Body of a surveying telescope. Origin where tilting axis and sight line cross; x across, z along the sight line, y front to back, mm. It turns in a gap of 75, with 95 to the floor.
- Two trunnions: faces x ±34.8, flange 43, pilot 16, four M3 on a 35 circle.
- Objective barrel: 45 across, flange 47 seated at z 73.8, two M3 set screws at z 71.3.
- Focusing tube: 24 across, flange 38 seated at z 14, three M2.5 on a 31.5 circle.
- Focus ring: neck 47.7 turns at the tail, grip 54 from z -65.5.
- Distance meter: plate underside 20 from the sight line, M3 (±27,±36).
- Lids front and back, y ±28: M2.5 (±31,69.5), (±31,-61).

All optical bores must share the sight line. The drive slips at 0.85 N m. Telescope 2 kg, rain, -20 to +50 °C. 2,500 a year.

I make it a frame that is open at front and back, 71 mm wide, 56 deep and 140.5 long. That shape die-casts in A380 with two mould halves and a slide at each end, and both openings let hands and tools in before the lids go on. At 2,500 a year this beats milling out a block.

A cross wall, 5 mm thick under the flange, carries the focusing tube at z 14. It ends 19.5 mm from the sight line, so the meter's plate at 20 passes over it. The three optical bores are cut in line, and so are the trunnions' pilots. Shallow spot faces give every flange a true seat. Behind the trunnions 3.5 to 4 mm of wall is left for the M3 threads. At 0.85 N m each of the four screws carries only 0.85 / (4 × 0.0175) = 12 N. Four lugs on the side walls seat the meter.

The model, in FreeCAD:

```python
"""Housing."""

import math

import FreeCAD as App
import Part
from FreeCAD import Vector

DRAFT_IN, DRAFT_OUT = 1.5, 1
DRILL_POINT = 140
PITCH = {1.6: 0.35, 2: 0.4, 2.5: 0.45, 3: 0.5, 4: 0.7, 6: 1, 12: 0.75}


def upright(turn):
    """A placement with y up and z facing out of the part, turned about the vertical."""
    return App.Placement(Vector(), App.Rotation(Vector(0, 0, 1), turn) * App.Rotation(Vector(1, 0, 0), 90))


RIGHT, FRONT = upright(90), upright(0)
LEFT = upright(-90)
BACK = upright(180)
UP = App.Placement()


def circle_of(count, diameter, start=0):
    angles = [math.radians(start + 360 * k / count) for k in range(count)]
    return [(diameter / 2 * math.cos(a), diameter / 2 * math.sin(a)) for a in angles]


def pairs(*spots):
    return [(side * x, y) for x, y in spots for side in (1, -1)]


def slope(degrees):
    return math.tan(math.radians(degrees))


TUBE_X, TUBE_Y, NOSE_Z, TAIL_Z, TUBE_CORNER, SPOT_DEPTH = 35.5, 28, 74.5, -66, 4, 0.7
LID_SPOTS = pairs((31, 69.5), (31, -61))
TRUNNION_X = TUBE_X - SPOT_DEPTH
TRUNNION_FLANGE = 43
TRUNNION_PILOT = 16
TRUNNION_SPOTS = circle_of(4, 35)
OBJECTIVE_D = 47
BARREL_D = 45
BARREL_SCREW_Z = 71.3
BULKHEAD_Z, BULKHEAD_T, BULKHEAD_Y = 14, 5, 19.5
OPTIC_D = 24
OPTIC_FLANGE = 38
OPTIC_SPOTS = circle_of(3, 31.5)
FOCUS_D = 54
FOCUS_NECK = 48
METER_Y = 20
METER_SPOTS = pairs((27, 36), (27, -36))


def turn_at(points, k):
    a, b, c = (Vector(p[0], 0, p[1]) for p in (points[k - 1], points[k], points[(k + 1) % len(points)]))
    return (b - a).normalize(), (c - b).normalize()


def outline(points, y):
    """A wire at y through corners (x, z) or (x, z, radius), given counterclockwise."""
    corners = []
    for k, (x, z, *radius) in enumerate(points):
        at, (into, out) = Vector(x, y, z), turn_at(points, k)
        if radius:
            half = into.getAngle(out) / 2
            reach, bulge = radius[0] * math.tan(half), radius[0] / math.cos(half) - radius[0]
            corners.append((at - into * reach, at + (out - into).normalize() * bulge, at + out * reach))
        else:
            corners.append((at, at, at))
    edges = []
    for (start, middle, end), following, point in zip(corners, corners[1:] + corners[:1], points):
        if len(point) > 2:
            edges.append(Part.Arc(start, middle, end).toShape())
        edges.append(Part.LineSegment(end, following[0]).toShape())
    return Part.Wire(edges)


def inset(points, by):
    """The same corners, moved inward."""
    moved = []
    for k, (x, z, *radius) in enumerate(points):
        into, out = turn_at(points, k)
        shift = Vector(-into.z - out.z, 0, into.x + out.x) * (by / (1 + into.dot(out)))
        moved.append((x + shift.x, z + shift.z, *(r - by for r in radius)))
    return moved


def mirrored(half):
    """A whole outline from its right half, given from the bottom up."""
    return [*half, *((-x, *rest) for x, *rest in reversed(half))]


def frame(x0, x1, z0, z1, *radius):
    return [(x0, z0, *radius), (x1, z0, *radius), (x1, z1, *radius), (x0, z1, *radius)]


def pad(at, size, *radius):
    return frame(at[0] - size[0] / 2, at[0] + size[0] / 2, at[1] - size[1] / 2, at[1] + size[1] / 2, *radius)


def bore(plane, d, start, end):
    """A cylinder about the plane's normal, from one height to another."""
    base = plane.multVec(Vector(0, 0, min(start, end)))
    return Part.makeCylinder(d / 2, abs(end - start), base, plane.Rotation.multVec(Vector(0, 0, 1)))


def drill(plane, height, spots, d, depth, through=False):
    """Through holes, or blind tapped ones that end in the drill's point."""
    corners = [(0, 0.01), (d / 2, 0.01), (d / 2, -depth)]
    if through:
        corners += [(0, -depth)]
    else:
        core, reach = d - PITCH[d], depth + 3 * PITCH[d]
        corners += [(core / 2, -depth), (core / 2, -reach), (0, -reach - core / 2 / slope(DRILL_POINT / 2))]
    profile = Part.Face(Part.makePolygon([Vector(r, 0, z) for r, z in corners + corners[:1]]))
    hole = profile.revolve(Vector(0, 0, 0), Vector(0, 0, 1), 360)
    return [hole.transformed((plane * App.Placement(Vector(x, y, height), App.Rotation())).toMatrix())
            for x, y in spots]


TUBE = frame(-TUBE_X, TUBE_X, TAIL_Z, NOSE_Z, TUBE_CORNER)
TUBE_ROOM = mirrored([(26, -60.5, 2), (30.8, -55.5, 2), (30.8, 64, 2), (26.5, 68, 2)])
NOSE_SEAT, TAIL_SEAT = NOSE_Z - SPOT_DEPTH, TAIL_Z + SPOT_DEPTH

HOUSING_SIDE_HOLES = []
for side in (RIGHT, LEFT):
    HOUSING_SIDE_HOLES += drill(side, TRUNNION_X, [(0, 0)], TRUNNION_PILOT, 5, True)
    HOUSING_SIDE_HOLES += drill(side, TRUNNION_X, TRUNNION_SPOTS, 3, 5, True)

HOUSING_BULKHEAD_HOLES = drill(UP, BULKHEAD_Z, [(0, 0)], OPTIC_D, BULKHEAD_T + 1, True)
HOUSING_BULKHEAD_HOLES += drill(UP, BULKHEAD_Z, OPTIC_SPOTS, 2.5, BULKHEAD_T + 1, True)

HOUSING_RIM_HOLES = drill(FRONT, METER_Y, METER_SPOTS, 3, 6.5)
for face in (FRONT, BACK):
    HOUSING_RIM_HOLES += drill(face, TUBE_Y, LID_SPOTS, 2.5, 6)
    HOUSING_RIM_HOLES += drill(face, TUBE_Y, [(0, BARREL_SCREW_Z)], 3, 6, True)


def waisted(points, half, draft):
    """An outline drawn to the front and to the back, narrowing by its draft."""
    ends = inset(points, half * slope(draft))
    return Part.makeLoft([outline(ends, half), outline(points, 0), outline(ends, -half)], True, True)


def housing_body():
    body = waisted(TUBE, TUBE_Y, DRAFT_OUT).cut(waisted(TUBE_ROOM, TUBE_Y, -DRAFT_IN))
    inner = [waisted(frame(-33, 33, BULKHEAD_Z - BULKHEAD_T, BULKHEAD_Z + 1), BULKHEAD_Y, DRAFT_IN)]
    for x, z in METER_SPOTS:
        inner.append(waisted(pad((x + math.copysign(2.3, x), z), (11, 7), 3.2), METER_Y, DRAFT_IN))
    body = body.multiFuse(inner).removeSplitter()
    body = body.cut(bore(UP, BARREL_D, NOSE_Z + 1, NOSE_Z - 8))
    body = body.cut(bore(UP, FOCUS_NECK, TAIL_Z - 1, TAIL_Z + 7))
    # spot faces
    body = body.cut(bore(UP, OBJECTIVE_D + 1, NOSE_SEAT, NOSE_Z + 1))
    body = body.cut(bore(UP, FOCUS_D + 1, TAIL_SEAT, TAIL_Z - 1))
    body = body.cut(bore(UP, OPTIC_FLANGE + 2, BULKHEAD_Z, BULKHEAD_Z + 2))
    for side in (RIGHT, LEFT):
        body = body.cut(bore(side, TRUNNION_FLANGE + 1, TRUNNION_X, TUBE_X + 1))
    return body


housing = housing_body().cut(HOUSING_SIDE_HOLES + HOUSING_BULKHEAD_HOLES + HOUSING_RIM_HOLES)

result = housing
Part.show(result)
```
